This body joins forearm and hand on a 210 kg welding robot; we build 200 a year. From the wrist centre, z runs forward along the forearm and y along the bend axis (mm).

- z -210: reducer carrier, 156 across, spigot 72 x 4, ten M10 on a 128 circle (twelve places, less the two on y).
- y 50: second carrier, spigot 108 x 4, same circle, less the two on z.
- Bearings 72 outside start at z -205 (12 wide) and -85 (17 wide). They carry a 64 mm bevel pinion, which drives a 103 mm wheel on y.
- Bearing 80 x 13 from y -32 to -45, then a seal 80 x 7.

The hand's cheeks pass at y -55 and 60, its front wall 80 from the bend axis. Its nose, 176 across from 150 out, bends 125 degrees each way. Each joint peaks at 3,500 N m. Old grease must get out.

Two bores cross here, so the piece is a hollow T: a stem along the forearm and a short drum along the bend axis. Ductile iron, sand-cast round one core, gives that shape with little machining. The stem is bored on the lathe and the drum's faces are milled.

The bending nose decides the outside. The stem is 176 mm across at its flange, then draws in to a neck of 98, so the nose can come round to 125 degrees. The drum grows from 148 to about 154 across, inside the hand's 80 mm radius.

One 72 bore takes the carrier's spigot and both stem bearings, and the 64 mm pinion passes through it. That leaves the neck a wall of 13. At 3,500 N m its section modulus of 65,500 mm³ gives 53 MPa.

The drain is tapped through the neck 76 degrees round from the top, close to the neutral line of that bending.

The model, in CadQuery:

```python
"""Wrist body."""

import math
import cadquery as cq

FOREARM_LENGTH = 1230  # axis 3 to the wrist centre
PITCH = {10: 1.5}  # ISO 261 coarse
PRESS = 0.014  # the bore for the 80 mm bearing is this much under the bearing's outside
STOCK = 3  # what the foundry leaves on the faces that are machined


def polar(radius, angle):
    return radius * math.cos(math.radians(angle)), radius * math.sin(math.radians(angle))


def circle(pitch_d, count, start=0, without=()):
    """Evenly spaced spots on a pitch circle."""
    return [polar(pitch_d / 2, start + 360 * k / count) for k in range(count) if k not in without]


B6207_OUTER, B6207_WIDTH = 72, 17  # ball bearing 6207, 35 x 72 x 17
B6911_OUTER = 80  # ball bearing 6911, 55 x 80 x 13

STEM_FACE = 1020
CARRIER_SPOTS = circle(128, 12, 90, without=(0, 6))
CARRIER_4_SCREWS = (10, 100, 84)  # diameter, length, grip
STEM_BEARING_Z = -85
STEM_R, STEM_NECK_R, STEM_HEAD_R, STEM_Y, STEM_FACING_D = 88, 49, 74, (-52, 50), 166
REDUCER_5_SPIGOT_D = 108
CARRIER_5_SCREWS = (10, 75, 60)
SLEEVE_END = 32
BEVEL_ROOM, BEVEL_ROOM_Y = (66, -41), 22  # the bore round pinion 5 and its end; reducer 5's pilot is cut down to here, round the wheel
DRAIN_THREAD, DRAIN_WALL = (8, 1), 28
WITNESS_D, WITNESS_DEPTH = 4, 2

face, (near, far) = STEM_FACE - FOREARM_LENGTH, STEM_Y
WITNESSES = [(STEM_R, 0, face + 9), (STEM_HEAD_R, -40, 0)]


def outline(points):
    """A closed outline; a third number rounds that corner."""
    corners = [p[:2] for p in points]
    sketch = cq.Sketch().polygon([*corners, corners[0]])
    for a, b, radius in (p for p in points if len(p) == 3):
        sketch = sketch.vertices(cq.selectors.NearestToPointSelector((a, b, 0))).fillet(radius).reset()
    return sketch


def spun(points, axis="Z"):
    """A solid of revolution from (radius, height) points about z or y."""
    plane = "XZ" if axis == "Z" else "XY"
    return cq.Workplane(plane).placeSketch(outline(points)).revolve(360, (0, 0, 0), (0, 1, 0))


def drilled(d, depth):
    """The profile of a drilled hole with its 118 degree point, down from z = 0."""
    return [(0, 0), (d / 2, 0), (d / 2, -depth), (0, -depth - d / 2 * math.tan(math.radians(31)))]


def tapped(d, length, grip):
    """Blind tapped holes: the thread, then the tap drill's run-on and point."""
    thread = math.ceil(length - grip + 1.5 * PITCH[d])  # depth of full thread that the screws need
    drill = d - PITCH[d]
    return spun([(0, 1), (d / 2, 1), (d / 2, -thread), (drill / 2, -thread), *drilled(drill, thread + 2 * PITCH[d])[2:]])


def at_spots(plane, spots, tool):
    return cq.Workplane(plane).pushPoints(spots).eachpoint(lambda loc: tool.val().moved(loc), True, combine=False)


def mouth(d, z, way=1):
    """The lead-in of a bore whose mouth lies at height z and opens that way."""
    return [(0, z - way * 2), (d / 2 - 1, z - way * 2), (d / 2 + 2, z + way), (0, z + way)]


def stem_body():
    neck = spun([(0, face), (STEM_R, face), (STEM_R, face + 24, 6), (62, face + 44, 30), (STEM_NECK_R, face + 84, 90), (STEM_NECK_R, -30), (0, -30)])
    head = spun([(0, near - STOCK), (STEM_HEAD_R - 4 - STOCK, near - STOCK), (STEM_HEAD_R, near + 4, 4), (STEM_HEAD_R + 3, far + STOCK), (0, far + STOCK)], "Y")
    return (
        neck.union(head)
        # the seam between neck and head
        .edges(cq.selectors.BoxSelector((-60, -60, -90), (60, 60, -40), boundingbox=True))
        .fillet(8)
        .cut(cq.Workplane("XZ", origin=(0, near, 0)).circle(STEM_FACING_D / 2).extrude(10))
        .cut(cq.Workplane("XZ", origin=(0, far, 0)).circle(STEM_FACING_D / 2).extrude(-10))
    )


def stem_room():
    room, bearing, seat = REDUCER_5_SPIGOT_D / 2, (B6911_OUTER - PRESS) / 2, -SLEEVE_END
    across = spun([
        (0, near - 10), (bearing, near - 10), (bearing, seat), (35, seat), (35, -27), (room - STOCK, -27, 8),
        (room - STOCK, BEVEL_ROOM_Y), (room, BEVEL_ROOM_Y), (room, far + 10), (0, far + 10),
    ], "Y")
    bore, seat, (d, end) = B6207_OUTER / 2, STEM_BEARING_Z + B6207_WIDTH, BEVEL_ROOM
    along = spun([
        (0, face - 10), (bore, face - 10), (bore, seat), (d / 2, seat), (d / 2, end),
        (d / 2 - 2, end), (d / 2 - 2, -20), (0, -20),
    ])
    return across.union(along)


stem = (
    stem_body()
    .cut(stem_room())
    .cut(spun(mouth(B6207_OUTER, face, -1)))
    .cut(spun(mouth(B6911_OUTER, near, -1), "Y"))
    .cut(spun(mouth(REDUCER_5_SPIGOT_D, far), "Y"))
)

# tapped holes for the two carriers
carrier_4 = cq.Plane(origin=(0, 0, face), xDir=(1, 0, 0), normal=(0, 0, -1))
carrier_5 = cq.Plane(origin=(0, far, 0), xDir=(1, 0, 0), normal=(0, 1, 0))
stem = stem.cut(at_spots(carrier_4, CARRIER_SPOTS, tapped(*CARRIER_4_SCREWS)))
stem = stem.cut(at_spots(carrier_5, CARRIER_SPOTS, tapped(*CARRIER_5_SCREWS)))

# drain port
stem = stem.cut(
    cq.Workplane("YZ", origin=(STEM_NECK_R - DRAIN_WALL - 1, 0, -113))
    .circle(DRAIN_THREAD[0] / 2)
    .extrude(DRAIN_WALL + 2)
    .rotate((0, 0, 0), (0, 0, 1), -76)
)

# witness marks
mark = spun(drilled(WITNESS_D, WITNESS_DEPTH + 1)).rotate((0, 0, 0), (0, 1, 0), 90)
for x, y, z in WITNESSES:
    stem = stem.cut(mark.translate((x + 1, y, z)))

result = stem
```
